Between a drone's motor and the two clamps that hold it on its arm goes this piece, 800 a year. From the motor's axis, the clamps below are 8 mm thick and 46 mm wide, centred at ±26 mm along the arm, each with M3 threads at ±17 mm across it. The motor's flat base above is 56 mm in diameter, with four M4 threads on a 40 mm circle at 45 degrees to the arm and four air and drain slots, 6 × 14 mm, centred 18.5 mm out along and across the arm, which must stay open; it pulls up with 110 N and twists with 3.3 N m in rain and spray.

Everything here lies in one plane, so a laser-cut aluminium plate does it, 64 × 46 × 3.04 mm. Jig work adds only the four countersunk holes.

The clamp screws sit 31 mm from the axis, and their 6.7 mm heads would reach under the edge of the 28 mm radius base. They are therefore countersunk flush.

All four motor slots are repeated in the plate. The two across the arm would leave only 1.5 mm of edge, so they run out as open notches. With the 22 mm centre hole, that leaves 9 mm of metal at the narrowest section. Half the thrust acts over the 11.9 mm between clamp screw and motor screw: 55 × 11.9 = 655 N mm over 13.9 mm³, or 47 MPa, even without help from the motor's base.

CAD program (build123d, mm):

```python
"""Motor plate."""

import math
from build123d import *

SIDES = (-1, 1)
CLEAR = {3: 3.4, 4: 4.5, 5: 5.3}
CLAMP_S = 26
CLAMP_T = 8
CLAMP_W = 46
CLAMP_SCREW_Y = 17
MOTOR_PLATE_T, MOTOR_PLATE_HOLE, COUNTERSINK = 3.04, 22, 6.8
MOTOR_PCD = 40
BASE_SLOT_R, BASE_SLOT = 18.5, (6, 14)  # air and drain, through base and plate


def polar(r, degrees):
    return r * math.cos(math.radians(degrees)), r * math.sin(math.radians(degrees))


def corners(x, y):
    return [(i * x, j * y) for i in SIDES for j in SIDES]


def quarters(r, start=45):
    return [polar(r, start + 90 * k) for k in range(4)]


def flat(outline, thickness):
    with BuildPart() as plate:
        extrude(outline, amount=thickness, dir=(0, 0, 1))
    return plate.part


def holes(d, places):
    with Locations(*places):
        Circle(d / 2, mode=Mode.SUBTRACT)


def motor_plate_outline():
    with BuildSketch() as outline:
        RectangleRounded(2 * CLAMP_S + CLAMP_T + 4, CLAMP_W, 4)
        with Locations(*[(0, j * CLAMP_W / 2) for j in SIDES]):  # the motor's slots stay open
            RectangleRounded(BASE_SLOT[1], CLAMP_W - 2 * BASE_SLOT_R + BASE_SLOT[0], 1.5, mode=Mode.SUBTRACT)
        with Locations(*[(i * BASE_SLOT_R, 0) for i in SIDES]):
            RectangleRounded(*BASE_SLOT, 1.5, mode=Mode.SUBTRACT)
        holes(MOTOR_PLATE_HOLE, [(0, 0)])
        holes(CLEAR[4], quarters(MOTOR_PCD / 2))
    return outline.sketch


with BuildPart() as plate:
    add(flat(motor_plate_outline(), MOTOR_PLATE_T))
    with Locations(*[(x, y, MOTOR_PLATE_T) for x, y in corners(CLAMP_S, CLAMP_SCREW_Y)]):
        CounterSinkHole(CLEAR[3] / 2, COUNTERSINK / 2, counter_sink_angle=90)

result = plate.part
```
